- Piece of a 160 × 3.2 tube line where air enters from the side behind a passing carrier.
- Datum: axis of the air branch; up is positive.
- Line tubes butt on at -152.5 and +152.5, each joint under a clamp band 70 long.
- A branch saddle is cemented to the outside: flange 140 across, bore 100.
- An optical sensor sits opposite the branch at +92.5 and must see the carrier inside.
- Carriers pass at up to 6 m/s and must not catch or tip into the branch.
- Air: 0.11 m³/s, at up to 0.3 bar.
- 36 a year.

One round 100 mm opening would pass the most air, but a carrier's edge could dip into it. I keep the tube wall as a grille instead.

The part is grey PVC conveying tube, sawn to 305. Five upright slots, 12 wide, are milled through one side with 6 mm bars between them. The bars run along the carrier's path, so its edge slides over them. The slots are 62 to 98 long, which fills the saddle's 100 mm circle without running under its flange.

Their area is about 4,700 mm². The air passes at 24 m/s and loses roughly 9 mbar, small against 300.

An 8 mm window for the sensor is drilled in the opposite wall, 245 from the lower end. Its edge stays 21 mm below the upper clamp band.

CAD program (FreeCAD, mm):

```python
"""Air tee. Slots let the air pass and keep the carrier guided.
z = 0 is the tube's lower end, 152.5 below the axis of the air branch, which points toward +x."""

import FreeCAD as App
import Part
from FreeCAD import Vector

TUBE_D = 160  # line port: 160 mm pneumatic conveying tube
TUBE_WALL = 3.2
UPPER_GATE_Z = 1950
JOINT_UP = 135
EYE_WINDOW = 8
TEE_EYE_Z = 2025
TEE_L = 305
TOP_JOINT = UPPER_GATE_Z + JOINT_UP
TEE_Z = TOP_JOINT - TEE_L
TEE_SLOTS = [(-36, 62), (-18, 90), (0, 98), (18, 90), (36, 62)]  # across, long
TEE_SLOT_W = 12


def tube(d, wall, length):
    return Part.makeCylinder(d / 2, length).cut(Part.makeCylinder(d / 2 - wall, length))


def slot(y, z, length, width, depth):
    """An upright slot cutter that runs from the YZ plane toward +x."""
    r = width / 2
    h = length / 2 - r
    top_right = Vector(0, y + r, z + h)
    top_left = Vector(0, y - r, z + h)
    low_left = Vector(0, y - r, z - h)
    low_right = Vector(0, y + r, z - h)
    outline = Part.Wire([
        Part.Arc(top_right, Vector(0, y, z + h + r), top_left).toShape(),
        Part.LineSegment(top_left, low_left).toShape(),
        Part.Arc(low_left, Vector(0, y, z - h - r), low_right).toShape(),
        Part.LineSegment(low_right, top_right).toShape(),
    ])
    return Part.Face(outline).extrude(Vector(depth, 0, 0))


def eye_window(z):
    """A round cutter through the tube wall on the -x side."""
    start = Vector(-TUBE_D / 2 - 2 * TUBE_WALL, 0, z)
    return Part.makeCylinder(EYE_WINDOW / 2, 4 * TUBE_WALL, start, Vector(1, 0, 0))


tee = tube(TUBE_D, TUBE_WALL, TEE_L)
for y, length in TEE_SLOTS:
    tee = tee.cut(slot(y, TEE_L / 2, length, TEE_SLOT_W, TUBE_D))
tee = tee.cut(eye_window(TEE_EYE_Z - TEE_Z))

result = tee
Part.show(result)
```
